A robot's inner arm is a hollow box, 160 mm wide outside, between a lift carriage and an elbow tube. Design one of its two upright walls.

- Datum: the carriage plate's front face, at the level of the arm's underside.
- The elbow tube is 203 mm in diameter, upright, with its axis 954 mm out on the arm's centre line. It reaches 160 mm above the datum.
- Another arm swings just below, so the underside stays level.
- At the carriage, 272 mm of height is free.
- The arm carries 2.1 kN m in bending at the carriage, falling about evenly to 0.9 kN m at the tube. A top and a bottom plate help.
- A cable bracket needs two M6 threads on one wall, 87 and 103 mm out and 120 mm up.
- Stiffness matters more than strength. Painted indoor machine.
- 240 a year.

Depth buys stiffness most cheaply, so the wall is deepest where the moment is largest: 245 mm at the carriage, falling in a straight line to 137 mm. It stays at 137 over the last 205 mm, which gives the elbow tube a long upright seam.

Two walls of 6.35 mm alone would see 17 MPa at the carriage and about 30 MPa where the taper ends. The top and bottom plates lower both, so plate this thick is ample in strength and still easy to weld with little warp.

The outer end is a plain upright edge. The wall lies well off the centre line and meets the round tube along one line, so it needs no curved cut. It stops 0.2 mm short of the tube for the weld.

S235 is laser-cut flat, with no folds. Both walls carry the bracket's two M6 threads, though only one uses them, so a single piece fits either side and can't be mixed up.

The part in CadQuery (millimetres):

```python
"""Arm side, drawn flat: y is up, and the arm reaches out from the carriage toward -x. The brief's datum lies at x = -171.05, y = 1520."""

import math
import cadquery as cq

T6 = 6.35
T19 = 19.05
WELD_GAP = 0.2
BED = 3


def grid(xs, ys):
    return [(x, y) for x in xs for y in ys]


RAIL_SEAT = (40, 16)
WALL_Y = -85
RAIL_Y = WALL_Y - BED - RAIL_SEAT[1]
BLOCK_H = 45
PLATE_BACK = RAIL_Y - BLOCK_H - BED
PLATE_Y = PLATE_BACK - T19
ELBOW_Y = -1125
ARM_W = 160
ARM_Z = 1520
ARM_ROOT_Z = 1765
ARM_TIP_Z = 1657
ARM_KNEE_Y = -850
ARM_INNER = ARM_W - 2 * T6
DRAG_T = 36
DRAG_FRONT_Y = -196
DRAG_MOVING_Z = 1640
BRACKET_Y = DRAG_FRONT_Y - DRAG_T / 2
BRACKET_SCREWS = (BRACKET_Y - 44, BRACKET_Y - 60)
ELBOW_D = 203

ARM_END_Y = ELBOW_Y + math.sqrt((ELBOW_D / 2) ** 2 - (ARM_INNER / 2) ** 2) + WELD_GAP
ARM_SIDE_HOLES = grid(BRACKET_SCREWS, [DRAG_MOVING_Z])

result = (
    cq.Workplane("XY")
    .polyline([(PLATE_Y, ARM_Z), (PLATE_Y, ARM_ROOT_Z), (ARM_KNEE_Y, ARM_TIP_Z), (ARM_END_Y, ARM_TIP_Z), (ARM_END_Y, ARM_Z)])
    .close()
    .pushPoints(ARM_SIDE_HOLES)
    .circle(6 / 2)
    .extrude(T6)
)
```
